- Right-hand side wall (seen from ahead, at +x) and camera support in a quadcopter's nose; a mirrored part faces it. It gets knocked in crashes.
- Datum: centre of the deck's upper face, nose toward -y. The top plate lies at z = 25.
- Slides down over 5 mm posts at (12.2, -80) and (17.7, -32). On the second, another part fills the lowest 10 mm.
- The deck is 6 mm thick. Its edge runs at x = 14.6 back to y = -54, then slants out to (21, -34.3).
- Camera: side face at x = 9.5, pivot at y = -68.8, z = 11.6. M2 threads 4.6 mm deep at the pivot and 6 mm below it.
- It tilts by hand from level to 30° up and must stay where it is set.
- The lens's rim is 16.6 mm across and reaches 16.8 mm ahead of the pivot.
- M2x8 screws with 5 mm spring washers, 0.5 mm thick.
- 10,000 a year.

TPU lets the nose fold and spring back rather than pass the blow to the camera. The shape has rings, a boss and a slot on a thin wall, which suits injection moulding.

The 1.8 mm wall follows the deck's edge. Two rings hold it on the front post, one at each end, and a third sits on the middle post above z = 10. All have 5.1 mm bores. The front rings would reach x = 8.2, where the lens's rim comes to 8.3, so they are cut flat at x = 8.7, which leaves 0.4 mm.

A boss reaches in to the camera's face. It has a pivot hole and, 6 mm from it, a curved slot that allows 30°; the second screw runs there and locks the angle. The washers sit in a recess at x = 13, so an M2x8 screw enters the camera by 4 mm. Their spring keeps the friction up as the TPU settles.

The model, in CadQuery:

```python
"""Camera cheek right."""

import math
import cadquery as cq

POST_L = 25
POST_D = 5
SLEEVE_BORE, LEAD_IN = POST_D + 0.1, 0.4
SLEEVE_H = 10  # on the middle post: the height that another part fills, with this part's ring above it
M2_HOLE = 2.2
FRONT_POST = (12.2, -80)
MID_POST = (17.7, 32)
NOSE_HALF = 14.6
ROOT_Y = 34.3
NOSE_EDGE = [(NOSE_HALF, -54, 30), (21, -ROOT_Y, 2)]
TOP_FORK = [(7.5, -47.5, 3), (11.5, -53, 3), (11.5, -72, 3), (9.1, -76.5, 3), (9.1, -83.1, 3), (15.3, -83.1, 3), (15.3, -76, 10), (20.2, -36, 4)]
SLEEVE_D = 7.8
WINDOW_CHAMFER = 0.5
CAMERA_Y = -68.8
CAMERA_Z = 11.6
CAMERA_TILT_MAX = 30
CAMERA_W = 19
CAMERA_LOCK_R = 6
WASHER_D = 5
CHEEK_RIM_W = 7
CHEEK_RIM_H = 0.5
CHEEK_WALL, CHEEK_END, CHEEK_SEAT_X, CHEEK_LIP_H, CHEEK_SKIRT_H, CHEEK_SKIRT_T, CHEEK_LEDGE_H = 1.8, -36.2, 13, 4.6, 5.7, 1.4, 2
RING_D, RING_H, RING_FLAT_X, RING_EDGE = 8, 5.5, 8.7, 0.5
CHEEK_WEB = [(MID_POST[0], -37.5), (19.7, -37.5), (20.2, -36.2), (20.2, -MID_POST[1])]
CHEEK_WINDOW_Y, CHEEK_WINDOW_Z, CHEEK_WINDOW_L, CHEEK_WINDOW_H = -50.8, 11, 11.6, 11.5


def sleeve_bore(x, y, foot=0.0):
    """Slides down over a post."""
    r = SLEEVE_BORE / 2
    return (
        cq.Workplane("XZ", origin=(x, y, 0))
        .polyline([(0, foot), (r + LEAD_IN, foot), (r, foot + LEAD_IN), (r, POST_L), (0, POST_L)])
        .close()
        .revolve(360, (0, 0), (0, 1))
    )


def cheek_plan(outer, inner, front, z):
    """A strip that follows the nose's edge, between two offsets from it."""
    (x0, y0, radius), (x1, y1, _) = NOSE_EDGE
    end = x0 + (x1 - x0) * (CHEEK_END - y0) / (y1 - y0)
    turn = math.atan2(x1 - x0, y1 - y0)
    tangent = radius * math.tan(turn / 2)
    bend_x, bend_y = x0 + tangent * math.sin(turn), y0 + tangent * math.cos(turn)
    return (
        cq.Workplane("XY", origin=(0, 0, z))
        .moveTo(x0 + outer, front)
        .lineTo(x0 + outer, y0 - tangent)
        .tangentArcPoint((bend_x + outer, bend_y), relative=False)
        .lineTo(end + outer, CHEEK_END)
        .lineTo(end + inner, CHEEK_END)
        .lineTo(bend_x + inner, bend_y)
        .tangentArcPoint((x0 + inner, y0 - tangent), relative=False)
        .lineTo(x0 + inner, front)
        .close()
    )


def cheek_strip(outer, inner, front, z0, z1):
    return cheek_plan(outer, inner, front, z0).extrude(z1 - z0)


def mid_ring(web, side):
    """Holds a wall's end on the middle post, above the part that fills its lowest 10 mm. web: the plan from the wall to the ring."""
    x, y = MID_POST[0], side * MID_POST[1]
    return (
        cq.Workplane("XY", origin=(0, 0, SLEEVE_H))
        .polyline(web + [(x, y)])
        .close()
        .extrude(POST_L - SLEEVE_H)
        .union(cq.Workplane("XY", origin=(x, y, SLEEVE_H)).circle(SLEEVE_D / 2).extrude(POST_L - SLEEVE_H))
        .cut(sleeve_bore(x, y, SLEEVE_H))
    )


def screw_room(width, start, length):
    """Round the camera's pivot screw and along the path of its lock screw, from x = start."""

    def polar(radius, angle):
        return radius * math.cos(math.radians(angle)), radius * math.sin(math.radians(angle))

    first, last = 270 - CAMERA_TILT_MAX, 270
    near, far = CAMERA_LOCK_R - width / 2, CAMERA_LOCK_R + width / 2
    plane = cq.Workplane("YZ", origin=(start, CAMERA_Y, CAMERA_Z))
    pivot = plane.circle(width / 2).extrude(length)
    lock = (
        cq.Workplane("YZ", origin=(start, CAMERA_Y, CAMERA_Z))
        .moveTo(*polar(far, first))
        .threePointArc(polar(far, (first + last) / 2), polar(far, last))
        .tangentArcPoint(polar(near, last), relative=False)
        .tangentArcPoint(polar(near, first), relative=False)
        .tangentArcPoint(polar(far, first), relative=False)
        .close()
        .extrude(length)
    )
    return pivot.union(lock)


def on_outer_face(edge):
    """Whether an edge of the window lies on the cheek's outer face."""
    (x0, y0, _), (x1, y1, _) = NOSE_EDGE
    c = edge.Center()
    return c.x > x0 + (x1 - x0) * (c.y - y0) / (y1 - y0) - 0.5


def make_camera_cheek_right():
    x, y = FRONT_POST

    # rings on the front post
    cheek = cq.Workplane("XY", origin=(x, y, 0)).circle(RING_D / 2).extrude(RING_H).faces(">Z").edges().fillet(RING_EDGE)
    cheek = cheek.union(
        cq.Workplane("XY", origin=(x, y, POST_L - RING_H)).circle(RING_D / 2).extrude(RING_H).faces("<Z").edges().fillet(RING_EDGE)
    )

    # wall, ledge and skirt
    cheek = cheek.union(cheek_strip(0, -CHEEK_WALL, y + 3.2, 0, POST_L))
    ledge = cq.Solid.makeLoft(
        [
            cheek_plan(CHEEK_SKIRT_T, -0.5, y + 4.5, 0).val(),
            cheek_plan(0.1, -0.5, y + 4.5, CHEEK_LEDGE_H).val(),
        ],
        True,
    )
    cheek = cheek.union(cq.Workplane(obj=ledge))
    cheek = cheek.union(cheek_strip(CHEEK_SKIRT_T, 0.15, y + 4.5, -CHEEK_SKIRT_H, 0))

    # lip along the top
    cheek = cheek.union(
        cq.Workplane("XY", origin=(0, 0, POST_L))
        .polyline([(NOSE_HALF - 1, y + 3.2), (TOP_FORK[-2][0], y + 3.2), (19.4, -41), (18.4, -41), (NOSE_HALF - 1, -54)])
        .close()
        .extrude(-CHEEK_LIP_H)
    )
    cheek = cheek.union(mid_ring(CHEEK_WEB, -1))

    # camera seat inside, rim outside
    cheek = cheek.union(
        cq.Workplane("YZ", origin=(NOSE_HALF - 1, CAMERA_Y - 0.8, CAMERA_Z - 2.8))
        .slot2D(15, 10, 78)
        .extrude(CAMERA_W / 2 - NOSE_HALF + 1, taper=3)
    )
    cheek = cheek.union(screw_room(CHEEK_RIM_W, NOSE_HALF, CHEEK_RIM_H))

    # flat on the rings, and their bore
    cheek = cheek.cut(cq.Workplane("YZ", origin=(RING_FLAT_X, y, 0)).rect(20, 100).extrude(-10))
    cheek = cheek.cut(sleeve_bore(x, y))

    # camera screws
    for start, width in ((0, M2_HOLE), (CHEEK_SEAT_X, WASHER_D + 0.3)):
        cheek = cheek.cut(screw_room(width, start, 20))

    # window
    y0, y1, half = CHEEK_WINDOW_Y, CHEEK_WINDOW_Y + CHEEK_WINDOW_L, CHEEK_WINDOW_H / 2
    window = (
        cq.Workplane("YZ", origin=(0, (y0 + y1) / 2, CHEEK_WINDOW_Z))
        .rect(CHEEK_WINDOW_L, CHEEK_WINDOW_H)
        .extrude(30)
        .edges("|X and <Y")
        .fillet(0.8)
        .edges("|X and >Y")
        .fillet(5.5)
    )
    return (
        cheek.cut(window)
        .edges(cq.selectors.BoxSelector((0, y0 - 0.2, CHEEK_WINDOW_Z - half - 0.2), (30, y1 + 0.2, CHEEK_WINDOW_Z + half + 0.2)))
        .filter(on_outer_face)
        .chamfer(WINDOW_CHAMFER)
    )


result = make_camera_cheek_right()
```
